In the drive of a CNC rotary table, this nut clamps the worm's bearings in their carrier and keeps the worm's oil out of a greased gear case. Distances run outward from the outer bearing cup's end face.
- Bearing cup: 62 mm outside, 56.4 mm inside at its end. The parts inside it turn and project 3.25 mm.
- Carrier: M64 x 1.5 thread from 4 to 13 mm, then a smooth 65 mm bore to 21 mm.
- On the worm, turning: a lock nut, 45 mm across, from 3.25 to 15.25 mm; a 28 mm seal track from 17 to 29 mm; a gear hub from 31 mm.
- Shaft seal to carry: 28 x 40 x 7 mm.
- Thrust: 11.6 kN outwards in shocks.
- Access: tightened from the gear side, before the gear is fitted.
- Production: 60 a year.

Between bearing and gear there are only 31 mm, and a lock nut fills part of them. The ring nut therefore reaches over the lock nut and carries the shaft seal beyond it. At 28 mm long it ends 3 mm short of the gear hub.

It is turned from C45. Thread, O-ring groove and seal seat are cut in one chucking, so the seal runs true to the worm.

A nose 61.6 mm outside and 57 mm inside presses only on the cup. In a shock it bears 11,600/428 = 27 MPa. The thread holds over 7 mm; with half of that in shear, it is stressed to 11,600/(π x 64 x 7 x 0.5) = 16 MPa.

The shaft seal is pressed in from the bearing side against a 2 mm lip, so oil cannot push it out. An O-ring on the 64.9 mm head shuts the way round the thread. Two 5 mm holes in the outer face take a pin spanner.

The model, in CadQuery:

```python
"""Ring nut. Z runs outward along the worm's axis; the outer bearing cup's end face is at z = 119."""

from math import cos, dist, radians, sin
import cadquery as cq


def ring(circle, count, start=0):
    """Places on a bolt circle."""
    return [polar(circle / 2, start + 360 * k / count) for k in range(count)]


def polar(r, angle):
    return r * cos(radians(angle)), r * sin(radians(angle))


GLAND_W = 4
GLAND_DEPTH = 2.5
WIDE_SLIP = 0.1
WORM_BEARING = (30, 62, 17.25)
CUP_X = (102, 105)
CUP_D = WORM_BEARING[1]
CUP_W = 14
CONE_X = (CUP_X[0] - WORM_BEARING[2], CUP_X[1] + WORM_BEARING[2])
PRELOAD_NUT = (30, 1.5, 45, 12)
RING_THREAD, RING_THREAD_X, RING_HEAD_D, RING_GLAND_X = (64, 1.5), (123, 132), 65, 136  # the thread-locked ring nut that clamps the cups
RING_X, SPANNER_HOLES, SPANNER_HOLE = (CUP_X[1] + CUP_W, 147), ring(52, 2), (5, 5)
RING_RELIEFS = [(RING_THREAD[0] + 0.5, RING_THREAD_X[0], RING_X[0] + 1), (CUP_D - 0.4, RING_THREAD_X[1] - 2, RING_THREAD_X[1] + 0.5)]
WORM_SEAL, WORM_SEAL_X = (28, 40, 7), 145
TRACK_X = CONE_X[1] + PRELOAD_NUT[3] + 1.75  # where the worm's seal track begins


def relief(before, after, root, z0, z1):
    """A groove between two diameters, going up."""
    return [(before / 2, z0), (root / 2, z0), (root / 2, z1), (after / 2, z1)]


def gland(d, bore, z, depth=GLAND_DEPTH):
    """An O-ring's groove in a spigot."""
    return relief(d, d, bore - 2 * depth, z - GLAND_W / 2, z + GLAND_W / 2)


def broken(*corners):
    """A turned outline of (r, z); a third number chamfers that corner."""
    points = []
    for k, (r, z, *size) in enumerate(corners):
        if not size:
            points.append((r, z))
            continue
        for near in (corners[k - 1], corners[(k + 1) % len(corners)]):
            share = size[0] / dist((r, z), near[:2])
            points.append((r + share * (near[0] - r), z + share * (near[1] - z)))
    return points


RING_NUT = broken(
    (CUP_D / 2 - 0.2, RING_X[0]), (CUP_D / 2 - 0.2, RING_THREAD_X[0] - 1.5), (RING_THREAD[0] / 2, RING_THREAD_X[0]),
    *relief(RING_THREAD[0], RING_HEAD_D - WIDE_SLIP, *RING_RELIEFS[1]),
    *gland(RING_HEAD_D - WIDE_SLIP, RING_HEAD_D, RING_GLAND_X), ((RING_HEAD_D - WIDE_SLIP) / 2, RING_X[1], 0.5),
    (WORM_SEAL[0] / 2 + 2, RING_X[1], 0.3), (WORM_SEAL[0] / 2 + 2, WORM_SEAL_X), (WORM_SEAL[1] / 2, WORM_SEAL_X),
    (WORM_SEAL[1] / 2, TRACK_X + 1, 0.7), (PRELOAD_NUT[2] / 2 + 2, TRACK_X + 1), (PRELOAD_NUT[2] / 2 + 2, RING_X[0] + 8),
    (CUP_D / 2 - 2.5, RING_X[0] + 3), (CUP_D / 2 - 2.5, RING_X[0]))

nut = (
    cq.Workplane("XZ")
    .polyline(RING_NUT)
    .close()
    .revolve(360, (0, 0, 0), (0, 1, 0))
    .faces(">Z")
    .workplane(origin=(0, 0, RING_X[1]))
    .pushPoints(SPANNER_HOLES)
    .hole(*SPANNER_HOLE)
)

result = nut
```
